A servo motor's power connector stands on a small box on the housing. Please design the box. Zero is the housing's milled flat (42 mm along, 46 mm across) at the box's centre; x runs to the rear.

From below: two 3 mm pins at y = ±13.5, 2.5 mm high; M3 threads at x ±7, y ±13; a grommet for a 12 mm hole in 3 mm sheet at x = 7; and an earth lug, 8 mm wide, screwed to the housing itself at x = -8.5, y = -2, its barrel reaching y = 5.4.

On top, at 25.5 mm: a 40 mm square connector flange with four M3 screws 31 mm apart, 6 mm deep, and solder cups hanging 6 mm down. Inside, a mated plug pair, 21 x 8 x 11.4 mm over its latch, is pegged down by a 3.3 mm nylon peg at x = -1, y = -8.6, with loose leads round it.

Both joints have 1 mm gaskets, to be squeezed a fifth, and must earth the box. Oil mist. 10,000 a year.

Thin walls, screw bosses and a deep pocket, ten thousand times a year: I die-cast it in A380, machine the two joints, and drill and tap the holes.

The box is 42 mm square at the top with 1° of draft. Its pocket, 35.5 mm wide, leaves walls of just over 3 mm and runs between four bosses for the connector's screws. The floor is 3 mm, as the grommet asks.

Both joints seat on metal. Below, a pad 33 mm square stands 0.8 mm through the gasket, and all floor holes lie inside it, so no screw needs its own seal. On top, four 5 mm pads round the screws do the same job. Each gasket is squeezed from 1 to 0.8 mm however hard the screws are pulled.

A 13.5 mm window in the floor lets the earth lug reach the housing directly, so the earth doesn't depend on this box. The peg's hole is 3.1 mm, which grips it. The pins' holes have 0.1 mm of play.

The model, in CadQuery:

```python
"""Pedestal."""

import math
import cadquery as cq

LIGHT_DRAFT = 1
CAST_FILLET = 1
EDGE_BREAK = 0.4
GASKET_GAP = 0.8  # squeezed by a fifth; both joints then seat metal on metal, which earths the box
PITCH = {3: 0.5, 4: 0.7, 5: 0.8, 6: 1}
CLEARANCE = {3: 3.4, 4: 4.5, 5: 5.5}
DRILL_POINT = 118
SKIM = 0.2
DOWEL_D = 3
DOWEL_SPAN = 27
DOWEL_PLAY = 0.1
PEDESTAL_W = 42
PEDESTAL_H = 24.5 + SKIM
PEDESTAL_CORNER = 2.5
PEDESTAL_FLOOR = 3
PEDESTAL_PAD = 33
PAD_CORNER = 6.5
PAD_H = GASKET_GAP
PEDESTAL_SCREWS = (14, 26)  # along and across the motor
POCKET_W, POCKET_BOSS_D = 35.5, 7.8
STOP_D, STOP_STOCK = 5, 0.3  # four bare pads stand through a receptacle's gasket: they locate it, limit its squeeze and earth the shell
GROMMET_AT = 7
GROMMET_HOLE = 12
EARTH_WINDOW_AT = (-8.5, 0)
EARTH_WINDOW = 13.5
PEG_AT = (-1, -8.6)
PEG_HOLE = DOWEL_D + DOWEL_PLAY
SOCKET_HOLES = 31
SOCKET_THREAD, SOCKET_DRILL = 7, 9


def lean(height, angle):
    return height * math.tan(math.radians(angle))


def tapped_hole(size, thread, drilled):
    """The room of a blind tapped hole, from z = 0 down."""
    r, core = size / 2, (size - PITCH[size]) / 2
    return (
        cq.Workplane("XZ")
        .polyline([(0, 0), (r, 0), (r, -thread), (core, -thread), (core, -drilled), (0, -drilled - lean(core, 90 - DRILL_POINT / 2))])
        .close()
        .revolve(360, (0, 0, 0), (0, 1, 0))
    )


def grid(a, b):
    return [(i * a / 2, j * b / 2) for i, j in ((1, 1), (-1, 1), (-1, -1), (1, -1))]


SOCKET_SCREWS = grid(SOCKET_HOLES, SOCKET_HOLES)
FOOT_SCREWS = grid(*PEDESTAL_SCREWS)
DOWELS = [(0, DOWEL_SPAN / 2), (0, -DOWEL_SPAN / 2)]


def wiring_pocket(depth):
    """The room under a receptacle, between the bosses of its four screws, from z = 0 down."""
    mouth = (
        cq.Sketch()
        .rect(POCKET_W, POCKET_W)
        .push(SOCKET_SCREWS)
        .circle(POCKET_BOSS_D / 2, mode="s")
        .reset()
        .clean()
        .vertices()
        .fillet(CAST_FILLET)
    )
    return (
        cq.Workplane("XY")
        .placeSketch(mouth)
        .extrude(-depth, taper=LIGHT_DRAFT)
        .faces("<Z")
        .edges()
        .fillet(CAST_FILLET / 2)
    )


PEDESTAL_CAST_H = PEDESTAL_H + GASKET_GAP + STOP_STOCK

# drafted block, milled down to the gasket's seat
block = cq.Sketch().rect(PEDESTAL_W, PEDESTAL_W).vertices().fillet(PEDESTAL_CORNER)
above_seat = (
    cq.Workplane("XY", origin=(0, 0, PEDESTAL_H))
    .rect(2 * PEDESTAL_W, 2 * PEDESTAL_W)
    .extrude(PEDESTAL_CAST_H)
)
pedestal = (
    cq.Workplane("XY", origin=(0, 0, PEDESTAL_CAST_H))
    .placeSketch(block)
    .extrude(-PEDESTAL_CAST_H, taper=LIGHT_DRAFT)
    .cut(above_seat)
    .faces(">Z")
    .edges()
    .chamfer(EDGE_BREAK)
)
pedestal = pedestal.cut(wiring_pocket(PEDESTAL_CAST_H - PEDESTAL_FLOOR).translate((0, 0, PEDESTAL_CAST_H)))

# the four pads through the receptacle's gasket
pads = (
    cq.Workplane("XY", origin=(0, 0, PEDESTAL_H))
    .pushPoints(SOCKET_SCREWS)
    .circle(STOP_D / 2)
    .extrude(GASKET_GAP)
)
pedestal = pedestal.union(pads)

# rebate for the gasket underneath
foot_pad = (
    cq.Workplane("XY")
    .rect(PEDESTAL_PAD, PEDESTAL_PAD)
    .extrude(PAD_H)
    .edges("|Z")
    .fillet(PAD_CORNER)
)
pedestal = pedestal.cut(cq.Workplane("XY").rect(PEDESTAL_W, PEDESTAL_W).extrude(PAD_H).cut(foot_pad))

# holes through the floor
for d, centres in ((GROMMET_HOLE, [(GROMMET_AT, 0)]), (EARTH_WINDOW, [EARTH_WINDOW_AT]), (CLEARANCE[3], FOOT_SCREWS), (DOWEL_D + DOWEL_PLAY, DOWELS), (PEG_HOLE, [PEG_AT])):
    pedestal = pedestal.cut(cq.Workplane("XY").pushPoints(centres).circle(d / 2).extrude(PEDESTAL_FLOOR))

# receptacle screws
for x, y in SOCKET_SCREWS:
    pedestal = pedestal.cut(tapped_hole(3, SOCKET_THREAD, SOCKET_DRILL).translate((x, y, PEDESTAL_H + GASKET_GAP)))

result = pedestal
```
